Design the fixed column of a table-mounted robot arm. Datum: table z = 0, shoulder axis x = y = 0, front +y.

- Table: four M8 bolts on a 150 mm square, 6 mm pins at x = ±83.
- Shoulder drive, lowered in from above: a 167 mm rim rests at z = 250.5 on six M5 screws at radius 77.5 (12, 63, 117, 168, 243, 297°). A 145.8 mm body centres it and reaches down to z = 149; a 60 mm square motor continues to z = 15.
- The arm sweeps over at z = 267.5.
- Rear: a 132 x 250 mm connector plate at y = -136, with six M4 screws at x = ±61.5, z = 20, 130, 240. Cable loops 102 mm wide hang before it, from z = 20.
- Fitters need access from the front and from below.

Loads at the table: 325 N m tilting, 178 N m turning. Dry factory, in view. 1,500 a year.

The base must be stiff, hollow and open on four sides. At 1,500 a year a metal die pays, so it is gravity die cast in A356 round one sand core, which runs out through all four openings. The die parts at x = 0, and the outside tapers both ways from there.

A column 174 mm across with a 9 mm wall surrounds the drive. Below the front opening the wall is 13 mm, so that metal from the foot can feed the opening's frame. The rear box is 134 mm wide with 11 mm side walls, enough to hold the connector plate's M4 threads and leave 112 mm for the cables.

The foot is 180 mm square. From its front edge to the rear bolts is 165 mm, so 325 N m pulls about 1 kN on each. Flats round the bolt holes seat the washers.

The drive's seat and its 146 mm bore are machined, as are the sole and both cover faces. The rim ends at 266 mm, under the arm. Exposed machined edges are broken by 0.4 mm, and the outside is painted. The break includes the milled lip of the 124 mm bottom opening, which if left sharp could cut a fitter's arm, and the 1.6 mm step beside each front bolt's flat, which could cut the hand that fits the bolt.

The model, in CadQuery:

```python
"""Base."""

import math
import cadquery as cq

PITCH = {4: 0.7, 5: 0.8}  # coarse


def polar(r, angle):
    return (r * math.cos(math.radians(angle)), r * math.sin(math.radians(angle)))


def slope(angle):
    return math.tan(math.radians(angle))


LEAD_IN = 0.5
EDGE_BREAK = 0.4  # on the castings' milled edges that a hand meets
STOCK = 1.5  # on cast faces that are machined
DRAFT = 1.5
FOOT, FOOT_HEIGHT, FOOT_CORNER, FOOT_PITCH = 180, 20, 12, 150
FOOT_SEAT_X, FOOT_SEAT_Y, FOOT_SEAT_HEIGHT = 65.5, (56, 112), 16  # leaves a flat of 19 round each hole, for an ISO 7089 M8 washer
COLUMN_R, COLUMN_WALL, BASE_HEIGHT, RIM_R = 87, 9, 266, 86
BOX_HALF, BOX_BACK, BOX_HEIGHT, BOX_EDGE = 67, -136, 256, 4
SHOULDER_ANGLE = 128  # the column's edge under the rim is broken so far each way from the front, up to the box
BOX_ROOM_HALF, BOX_FLOOR, BOX_CEILING, BOX_ROOM_CORNER = 56, 14, 244, 6
LEDGE_Z, CUP_SEAT_Z = 232, 250.5
BOTTOM_OPENING_R, BOTTOM_RECESS_R, BOTTOM_RECESS = 62, 76, 5
HATCH_Y, HATCH_Z, HATCH_WIDTH, HATCH_HEIGHT = 89, 110, 82, 128  # maintenance opening in front
HATCH_OPENING, HATCH_CORNER = (56, 100), 10
FEED_WALL, FEED_HALF, FEED_TOP = 13, 40, 66  # the wall is thicker between the foot and the opening's frame, which is fed through it
CUP_FLANGE_R = 83.5
CUP_R = 73
CUP_PLAY = 0.2
RIM_BOLT_R = 77.5
RIM_BOLTS = [polar(RIM_BOLT_R, a) for a in (12, 63, 117, 168, 243, 297)]
REAR_SCREWS = [(x, z) for x in (-61.5, 61.5) for z in (20, 130, 240)]
HATCH_SCREWS = [(z, x) for x in (-35, 35) for z in (-57, 57)]  # from the opening's centre
BOTTOM_SCREWS = [polar(69, a) for a in (45, 135, 225, 315)]


def tap_blind(body, plane, points, d, depth):
    """Cuts tapped holes with a floor, from a workplane that faces out. Threads are plain, at their major diameter."""
    body = body.copyWorkplane(plane).pushPoints(points).hole(d, depth)
    return body.copyWorkplane(plane).pushPoints(points).hole(d - PITCH[d], depth + 2 * PITCH[d])


def turned(points, angle=360):
    """A round piece, from half of its section, revolved about z."""
    return cq.Workplane("XZ").polyline(points).close().revolve(angle, (0, 0, 0), (0, 1, 0))


def half_wedge(y0, y1, z0, z1, half):
    """The right half of a block that tapers both ways from the base's parting at x = 0, and has the given sizes at its ends."""
    grow = half * slope(DRAFT)
    return (
        cq.Workplane("YZ")
        .center((y0 + y1) / 2, (z0 + z1) / 2)
        .rect(y1 - y0 + 2 * grow, z1 - z0 + 2 * grow)
        .extrude(half, taper=DRAFT)
    )


def base_outside():
    outside = cq.Workplane(origin=(0, 0, -STOCK)).circle(COLUMN_R).extrude(BASE_HEIGHT + 2 * STOCK)
    # the foot's right half, from the parting to its end
    grow = FOOT / 2 * slope(DRAFT)
    foot_z = FOOT_HEIGHT + 1 + STOCK
    foot = (
        cq.Workplane("YZ")
        .center(0, foot_z / 2 - STOCK)
        .rect(FOOT + 2 * grow, foot_z + 2 * grow)
        .workplane(offset=FOOT / 2)
        .rect(FOOT, foot_z)
        .loft(ruled=True)
    )
    foot = foot.faces(">X").edges("|Z").fillet(FOOT_CORNER)
    # the top's outline, up to the parting
    foot = foot.edges().filter(lambda e: e.Center().z > FOOT_HEIGHT and e.Center().x > 1).fillet(BOX_EDGE)
    box = half_wedge(BOX_BACK - STOCK, -30, -STOCK, BOX_HEIGHT + 1, BOX_HALF)
    box = box.faces(">X").edges(">Z").fillet(BOX_EDGE)
    # the face for the maintenance plate, with its edges broken
    pad = half_wedge(60, HATCH_Y + STOCK, HATCH_Z - HATCH_HEIGHT / 2 - 1, HATCH_Z + HATCH_HEIGHT / 2 + 1, HATCH_WIDTH / 2 + 1)
    pad = pad.cut(
        cq.Workplane(origin=(0, HATCH_Y, HATCH_Z)).box(FOOT, 10, HATCH_HEIGHT + 10, centered=(True, False, True))
    )
    pad = pad.faces(">Y").edges("not <X").chamfer(EDGE_BREAK)
    for block in (foot, box, pad):
        outside = outside.union(block.mirror("YZ", union=True))
    return outside


def base_room(prints=20):
    """The sand core: the column's and the box's room, running out through all four openings."""
    inside, neck = COLUMN_R - COLUMN_WALL, CUP_R - 2
    box = (
        cq.Workplane("XZ")
        .center(0, (BOX_FLOOR + BOX_CEILING) / 2)
        .rect(2 * BOX_ROOM_HALF, BOX_CEILING - BOX_FLOOR)
        .extrude(prints - BOX_BACK)
        .edges("|Y")
        .fillet(BOX_ROOM_CORNER)
        .cut(cq.Workplane(origin=(0, 0, LEDGE_Z)).circle(COLUMN_R).extrude(BASE_HEIGHT))
    )
    room = turned([
        (0, -prints), (BOTTOM_OPENING_R, -prints), (BOTTOM_OPENING_R, BOX_FLOOR + 4),
        (inside - 4, BOX_FLOOR + 4), (inside, BOX_FLOOR + 8), (inside, LEDGE_Z - 10),
        (neck, LEDGE_Z + 2), (neck, BASE_HEIGHT + prints), (0, BASE_HEIGHT + prints),
    ])
    step = FEED_WALL - COLUMN_WALL
    feed = turned([
        (inside - step, BOX_FLOOR), (COLUMN_R, BOX_FLOOR), (COLUMN_R, FEED_TOP + 4 * step),
        (inside + 1, FEED_TOP + 4 * step), (inside - step, FEED_TOP),
    ]).intersect(cq.Workplane().box(2 * FEED_HALF, COLUMN_R, BASE_HEIGHT, centered=(True, False, False)))
    hatch = (
        cq.Workplane("XZ")
        .center(0, HATCH_Z)
        .rect(*HATCH_OPENING)
        .extrude(-HATCH_Y - prints)
        .edges("|Y")
        .fillet(HATCH_CORNER)
    )
    return room.cut(feed).union(box).union(hatch)


base = base_outside().cut(base_room())

# the sole, the top and the rear are milled
base = base.intersect(
    cq.Workplane(origin=(0, BOX_BACK, 0)).box(2 * FOOT, 2 * FOOT, BASE_HEIGHT, centered=(True, False, False))
)
# leaves the raised rim
base = base.cut(turned([(RIM_R, BOX_HEIGHT), (2 * FOOT, BOX_HEIGHT), (2 * FOOT, BASE_HEIGHT + 1), (RIM_R, BASE_HEIGHT + 1)]))

# the bottom's recess; breaks the lip that fitters reach through
base = base.cut(turned([
    (0, 0), (BOTTOM_RECESS_R, 0), (BOTTOM_RECESS_R, BOTTOM_RECESS),
    (BOTTOM_OPENING_R + EDGE_BREAK, BOTTOM_RECESS), (BOTTOM_OPENING_R + EDGE_BREAK - 1, BOTTOM_RECESS + 1),
    (0, BOTTOM_RECESS + 1),
]))

# the cup's bore and seat
base = base.cut(turned([
    (0, LEDGE_Z - 8), (CUP_R, LEDGE_Z - 8), (CUP_R, CUP_SEAT_Z - LEAD_IN), (CUP_R + LEAD_IN, CUP_SEAT_Z),
    (CUP_FLANGE_R + CUP_PLAY, CUP_SEAT_Z), (CUP_FLANGE_R + CUP_PLAY, BASE_HEIGHT + 1), (0, BASE_HEIGHT + 1),
]))

# the edges of the sole, the rear, the rim and the maintenance opening
opening = base.edges(cq.selectors.BoxSelector(
    (-HATCH_OPENING[0] / 2 - 1, HATCH_Y - 0.1, HATCH_Z - HATCH_OPENING[1] / 2 - 1),
    (HATCH_OPENING[0] / 2 + 1, HATCH_Y + 0.1, HATCH_Z + HATCH_OPENING[1] / 2 + 1),
))
base = base.faces("<Z or >Z or <Y").edges().add(opening).chamfer(EDGE_BREAK)

shoulder = turned(
    [(COLUMN_R - EDGE_BREAK, BOX_HEIGHT), (COLUMN_R + 1, BOX_HEIGHT), (COLUMN_R + 1, BOX_HEIGHT - EDGE_BREAK - 1)],
    2 * SHOULDER_ANGLE,
)
base = base.cut(shoulder.rotate((0, 0, 0), (0, 0, 1), 90 - SHOULDER_ANGLE))

for side in (-1, 1):  # seats of the table bolts
    seat_y, seat_top = sum(FOOT_SEAT_Y) / 2, FOOT_HEIGHT + FOOT_SEAT_HEIGHT
    base = base.cut(
        cq.Workplane("YZ", origin=(side * FOOT_SEAT_X, 0, 0))
        .pushPoints([(y * seat_y, FOOT_HEIGHT + FOOT_SEAT_HEIGHT / 2) for y in (-1, 1)])
        .slot2D(FOOT_SEAT_Y[1] - FOOT_SEAT_Y[0], FOOT_SEAT_HEIGHT)
        .extrude(side * FOOT / 2)
    )
    # where a seat runs into the box
    base = base.edges(cq.selectors.NearestToPointSelector((side * BOX_HALF, -seat_y, seat_top))).chamfer(EDGE_BREAK)
    # breaks the step beside the front bolt's flat, and follows it down the foot's rounded edge
    grow = (FOOT / 2 - FOOT_SEAT_X) * slope(DRAFT) + 1 - EDGE_BREAK
    outline = (
        cq.Sketch()
        .rect(FOOT + 2 * grow, 2 * (FOOT_HEIGHT + 1 + grow))
        .vertices()
        .fillet(BOX_EDGE + 1 - EDGE_BREAK)
    )
    kept = cq.Workplane("YZ", origin=(side * (FOOT_SEAT_X - 1), 0, 0)).placeSketch(outline).extrude(side, taper=45)
    base = base.cut(
        cq.Workplane(origin=(side * (FOOT_SEAT_X - 0.5), FOOT_SEAT_Y[0] + 3.5, FOOT_HEIGHT))
        .box(1, FOOT / 2, BOX_EDGE, centered=(True, False, False))
        .cut(kept)
    )

# the foot's holes, from the washers' seats
base = (
    base.copyWorkplane(cq.Workplane("XY", origin=(0, 0, FOOT_HEIGHT)))
    .rarray(FOOT_PITCH, FOOT_PITCH, 2, 2)
    .cskHole(11, 11 + 2 * EDGE_BREAK, 90)
)
# 6 H7, for the table's locating pins
base = base.copyWorkplane(cq.Workplane("YX")).pushPoints([(0, -83), (0, 83)]).hole(6, 8)
# the rear two have no floor: their tapping drill breaks through into the box's room by 0.4
base = tap_blind(base, cq.Workplane("YX", origin=(0, 0, BOTTOM_RECESS)), BOTTOM_SCREWS, 4, 8)
base = tap_blind(base, cq.Workplane("XY", origin=(0, 0, CUP_SEAT_Z)), RIM_BOLTS, 5, 11)
# for lifting eyes
base = (
    base.copyWorkplane(cq.Workplane("XY", origin=(0, 0, BOX_HEIGHT)))
    .pushPoints([(x, -101) for x in (-30, 30)])
    .cskHole(8, 8 + 2 * EDGE_BREAK, 90, BOX_HEIGHT - BOX_CEILING)
)
# for the user's brackets
base = (
    base.copyWorkplane(cq.Workplane("XY", origin=(0, 0, BOX_HEIGHT)))
    .pushPoints([(x, -122) for x in (-48, 48)])
    .cskHole(5, 5 + 2 * EDGE_BREAK, 90, BOX_HEIGHT - BOX_CEILING)
)
base = tap_blind(base, cq.Workplane("XZ", origin=(0, BOX_BACK, 0)), REAR_SCREWS, 4, 8)
base = tap_blind(base, cq.Workplane("ZX", origin=(0, HATCH_Y, HATCH_Z)), HATCH_SCREWS, 4, 8)

result = base
```
